The sprayer's body is a moulded tub, and the four arm roots in it need a tie across the top that also serves as the electronics shelf. 1,000 a year.

Datum: body centre, nose toward −y. The tub's outside has corners at (±55, ±162), (±128, ±89) and (±116, ±25), with 3 mm walls. M5 screws pass down into the arms at (±58, ±58) and (±86.3, ±86.3), on 8 mm metal spacers of equal height. One rotor can load its arm with 90 N·m.

The canopy's M3 screws come from above at (±62, −133), (±110, −58), (±110, 56) and (±60, 133), and nobody can reach under your part then. Modules are taped on top (x × y): 50 × 72 at (0, −94), 34 × 54 at (−80, 0), 60 × 40 at (0, 90), 32 × 50 at (80, 0).

A hand must reach four plugs on a board below, within 45 mm of the centre. Leads also come up near nose and tail.

All the jobs lie in one plane, so this is a flat plate: 5052 aluminium, 2 mm, cut by laser and anodised. No tool is needed, and metal under the M5 heads keeps its clamping force.

The outline follows the tub 4 mm inside its outer face, which leaves 1 mm to the walls. Eight 5.5 mm holes take the arm screws. Resting on the spacers, the plate joins all four arm roots and shares each arm's 90 N·m with the body's floor.

The canopy screws need threads that can't turn or fall, so eight 4.2 mm holes take self-clinching M3 nuts, pressed in from below before the plate goes in.

The middle is free between the modules. A window there, 100 × 92 mm with 22 mm corners, lets a hand down to the plugs and still leaves metal round the inner arm screws. Leads pass through two more, 44 × 16 mm at y = −144 and 44 × 24 mm at y = 128, both clear of the modules.

The model, in build123d:

```python
"""Deck."""

from functools import cache
from build123d import *

ARM_ANGLES = (225, 315, 45, 135)
CLEAR = {3: 3.4, 4: 4.5, 5: 5.5, 6: 6.2}  # clearance holes
CLINCH_HOLE = 4.2  # for M3 self-clinching nuts
BODY_SIDE = [(55, -162), (128, -89), (116, -25), (116, 25), (128, 89), (55, 162)]
ARM_BOLTS = (82, 122)
DECK_T = 2
DECK_INSET = 4
DECK_WINDOWS = [(0, 0, 100, 92, 22), (0, -144, 44, 16, 6), (0, 128, 44, 24, 6)]  # place, size, corner; a hand reaches the board's plugs through the first
CANOPY_SCREWS = [(62, -133, 50.5), (110, -58, 50.5), (110, 56, 42), (60, 133, 42)]  # x, y, height of the seat


def both_sides(points):
    """The points, and their twins across x = 0."""
    return [*points, *((-p[0], *p[1:]) for p in reversed(points))]


def corners(x, y):
    return [(-x, -y), (x, -y), (x, y), (-x, y)]


def inset(points, by):
    """An anticlockwise outline with each side moved inward."""
    ways = [(Vector(b) - Vector(a)).normalized() for a, b in zip(points, points[1:] + points[:1])]
    inward = [Vector(-w.Y, w.X) for w in ways]
    return [tuple(Vector(p) + (a + b) * (by / (1 + a.dot(b))))[:2] for p, a, b in zip(points, inward[-1:] + inward, inward)]


def outline(points, plane=Plane.XY, r=0):
    with BuildSketch(plane) as sketch:
        Polygon(*points, align=None)
        if r:
            fillet(sketch.vertices(), r)
    return sketch.sketch


def oblong(w, h, r=0, plane=Plane.XY, at=(0, 0)):
    return outline([(at[0] + x, at[1] + y) for x, y in corners(w / 2, h / 2)], plane, r)


BODY_PLAN = both_sides(BODY_SIDE)
ON_ARMS = [Rot(0, 0, a) for a in ARM_ANGLES]
DECK_BOLTS = [tuple((turn * Pos(r, 0)).position)[:2] for turn in ON_ARMS for r in ARM_BOLTS]


@cache
def make_deck():
    with BuildPart() as deck:
        with BuildSketch():
            add(outline(inset(BODY_PLAN, DECK_INSET), r=4))
            for x, y, w, h, r in DECK_WINDOWS:
                add(oblong(w, h, r, at=(x, y)), mode=Mode.SUBTRACT)
            with Locations(*DECK_BOLTS):
                Circle(CLEAR[5] / 2, mode=Mode.SUBTRACT)
            with Locations(*(at[:2] for at in both_sides(CANOPY_SCREWS))):
                Circle(CLINCH_HOLE / 2, mode=Mode.SUBTRACT)
        extrude(amount=DECK_T)
    return deck.part


result = make_deck()
```
